- Closes the underside of a drone's motor pod and carries a spray rod that hangs from it.
- Datum: the pod's underside and the motor's axis.
- Pod: a round recess, 87 mm across and 3.8 mm deep, with a gasket on its floor that is 0.8 mm thick when squeezed. Four M3 threads lie on a 78 mm circle; their screw heads are 5.7 mm across.
- Inside: a circuit board's face is 12.4 mm above the datum. Capacitors hang from it and need 12.5 mm of height, between 19 and 34 mm from the axis.
- Rod's flange: 36 mm across, with four 3.4 mm holes on a 29 mm circle, 3 mm thick.
- Load: 20 N sideways at the nozzle, 250 mm below.
- Spray mist, and daily hosing: no water may get in.
- 400 a year.

A flat 3 mm cover would leave 9.4 mm under the board, too little for the capacitors. So the middle is a well that drops 3 mm below the pod, with a floor 1.5 mm thick. That makes 13.9 mm of room. The well is 72 mm across outside, which just clears the heads of the cover screws.

The rim is 86.6 mm across and 3 mm thick. With the squeezed gasket it ends flush with the pod.

A knock at the nozzle brings 20 x 0.25 = 5 N m. It pulls hardest on a screw that lies in line with it, 32.5 mm from the flange's far edge. Even alone, that screw would take no more than 5 / 0.0325 = 154 N. Three turns of thread in the thin floor would bear that, but their holes would go right through it and let water in. So a solid boss, 36 mm across like the rod's flange, rises inside to 6.5 mm. It still stays 5.9 mm below the board, and the capacitors fit round it. Its four M3 threads are blind, so no water can follow a screw into the pod.

The boss stands in the well, so the well is milled round it. 6061 is light, takes the threads, and is anodised against the spray.

The part in build123d (millimetres):

```python
"""Spray cover."""

import math
from functools import cache
from build123d import *

PITCH = {3: 0.5, 4: 0.7, 5: 0.8, 8: 1.25}
CLEAR = {3: 3.4, 4: 4.5, 5: 5.5}
ROOM_R = 39
COVER_R = 43.3
COVER_T = 3
WELL_R, WELL_WALL, WELL_DROP, SPRAY_BOSS_R, SPRAY_BOSS_TOP, SPRAY_TAP = 34.5, 1.5, 3, 18, 6.5, 6  # the cover's well takes the capacitors
SPRAY_PCD = 29
LOW = (Align.CENTER, Align.CENTER, Align.MIN)
CUT = Mode.SUBTRACT


def outline(corners, plane=Plane.XY):
    """A sketch through corners (u, v), or (u, v, radius) where they are round."""
    with BuildSketch(plane) as sketch:
        Polygon(*[c[:2] for c in corners], align=None)
        for u, v, radius in (c for c in corners if len(c) > 2):
            fillet(sketch.vertices().sort_by_distance((u, v, 0))[0], radius)
    return sketch.sketch


def polar(radius, angle):
    return radius * math.cos(math.radians(angle)), radius * math.sin(math.radians(angle))


def square(pcd):
    return [polar(pcd / 2, a) for a in (45, 135, 225, 315)]


def facing(at, way):
    """The place at a point whose z axis points that way."""
    return Plane(origin=at, z_dir=way).location


def point(d):
    """Length of the point of a 118 degree drill."""
    return d / 2 / math.tan(math.radians(59))


@cache
def tapped(d, depth):
    """A blind thread, drilled three pitches deeper."""
    core, deep = d - PITCH[d], depth + 3 * PITCH[d]
    with BuildPart() as hole:
        revolve(outline([(0, 0), (d / 2, 0), (d / 2, -depth), (core / 2, -depth), (core / 2, -deep), (0, -deep - point(core))], Plane.XZ), Axis.Z)
    return hole.part


def turned(profile, axis=Axis.Z):
    """A round piece from its half section, given as (radius, place along the axis)."""
    with BuildPart() as part:
        revolve(outline(profile, Plane.XZ) if axis == Axis.Z else outline([(c[1], c[0], *c[2:]) for c in profile]), axis)
    return part.part


COVER_SCREWS = square(2 * ROOM_R)
COVER_SKIN = [(WELL_R + WELL_WALL - 0.5, -WELL_DROP), (WELL_R + WELL_WALL, 0.5 - WELL_DROP), (WELL_R + WELL_WALL, 0), (COVER_R, 0), (COVER_R, COVER_T)]
WELL_FLOOR = WELL_WALL - WELL_DROP
spray = True

with BuildPart() as plate:
    add(turned([(0, -WELL_DROP), *COVER_SKIN, (WELL_R, COVER_T), (WELL_R, WELL_FLOOR), (0, WELL_FLOOR)]))
    with Locations(*COVER_SCREWS):
        Cylinder(CLEAR[3] / 2, COVER_T, align=LOW, mode=CUT)
    if spray:
        with Locations((0, 0, WELL_FLOOR)):
            Cylinder(SPRAY_BOSS_R, SPRAY_BOSS_TOP - WELL_FLOOR, align=LOW)
        with Locations(*[facing((x, y, -WELL_DROP), (0, 0, -1)) for x, y in square(SPRAY_PCD)]):
            add(tapped(3, SPRAY_TAP), mode=CUT)

result = plate.part
```
